A guard cage, 1,780 mm tall, gets a light clear roof. The roof is too wide to span alone, so it needs support along the cage's middle line. Each of these parts covers half the cage's length: from the end rail's inner side to the near side of a cross bar, 845 mm away. Both neighbours are slotted aluminium, centred 1,760 mm above the floor, and take brackets with M6 screws.

Stay between 1,740 and 1,780 mm, because a robot's cables swing below. The roof weighs only a few kilograms, but a fitter will rest a hand on it: 200 N at mid-span, with no lasting bend and under 2 mm of sag. Two per cage, 80 a year.

A hand's load on a short span calls for the lightest profile that will do. Slotted aluminium of 30 x 30 mm has a second moment of 3.6 cm⁴. Under 200 N at the middle it sags 200 x 845³ / (48 x 70,000 x 36,000) = 1.0 mm. The stress is 42,250 / 2,400 = 18 MPa, far from a lasting bend.

Centred at 1,760 mm, it takes up 1,745 to 1,775 mm, inside the room allowed above the cables.

The slots hold the end brackets, and can take roof fixings anywhere along the bar. Nothing needs drilling: the bar is sawn square to 845 mm and anodised.

CAD program (build123d, mm):

```python
"""Roof bar, drawn standing on one sawn end at z = 0; in the cage it lies level, its axis 1,760 above the floor."""

from build123d import *

SLOT, LIP, CORE_HOLE, CELL, EDGE_BREAK = 8.2, 2.2, 6.8, 30, 1.2
SLOT_ROOM = {30: (16.5, 5.5, 9.0, 9.25), 40: (20.0, 8.5, 10.0, 13.5)}  # width, straight depth, floor width, depth
BASE_BAR, CAGE_BAR, LIGHT_BAR = 60, 40, 30
DEPTH = 1800
CAGE_Y = (DEPTH - CAGE_BAR) / 2
CAGE_IN_Y = CAGE_Y - CAGE_BAR / 2


def profile_outline(across, deep):
    """Outline and voids of a slotted profile, as point lists."""
    cell = CAGE_BAR if across == CAGE_BAR else CELL
    room, straight, floor, depth = SLOT_ROOM[cell]
    half_slot = [(SLOT / 2, 0), (SLOT / 2, LIP), (room / 2, LIP), (room / 2, straight), (floor / 2, depth)]
    centres = lambda size: [cell * (k + 0.5) - size / 2 for k in range(size // cell)]
    outline = []
    for side, (length, out) in enumerate([(across, deep), (deep, across)] * 2):
        run = [(EDGE_BREAK - length / 2, 0), *[p for c in centres(length) for p in [(c - u, v) for u, v in half_slot] + [(c + u, v) for u, v in half_slot[::-1]]], (length / 2 - EDGE_BREAK, 0)]
        outline += [(round(p.real, 3), round(p.imag, 3)) for p in (complex(u, v - out / 2) * 1j ** side for u, v in run)]
    cores = [(x, y) for x in centres(across) for y in centres(deep)]
    if across == CAGE_BAR:
        voids = [[(i * u, j * v) for u, v in ((12, 12), (17.8, 12), (17.8, 17.8), (12, 17.8))] for i in (-1, 1) for j in (-1, 1)]
    elif across == BASE_BAR:
        voids = [[(round(p.real, 3), round(p.imag, 3)) for side in range(4) for p in (complex(u, v) * 1j ** side for u, v in ((9, 9), (8.6, 19.8), (4.8, 23.6), (4.8, 27.8), (-4.8, 27.8), (-4.8, 23.6), (-8.6, 19.8)))]]
    else:
        waist = [(4.8, 8.6), (8.6, 4.8), (12.8, 4.8)]
        voids = [[(i * u, y + cell / 2 + j * v) for i, j in ((1, 1), (1, -1), (-1, -1), (-1, 1)) for u, v in waist[::i * j]] for y in centres(deep)[:-1]]
    return outline, voids, cores


across = LIGHT_BAR
length = CAGE_IN_Y - LIGHT_BAR / 2
deep = None

outline, voids, cores = profile_outline(across, deep or across)
with BuildPart() as bar:
    with BuildSketch():
        Polygon(*outline, align=None)
        for void in voids:
            Polygon(*void, align=None, mode=Mode.SUBTRACT)
        with Locations(cores):
            Circle(CORE_HOLE / 2, mode=Mode.SUBTRACT)
    extrude(amount=length)

result = bar.part
```
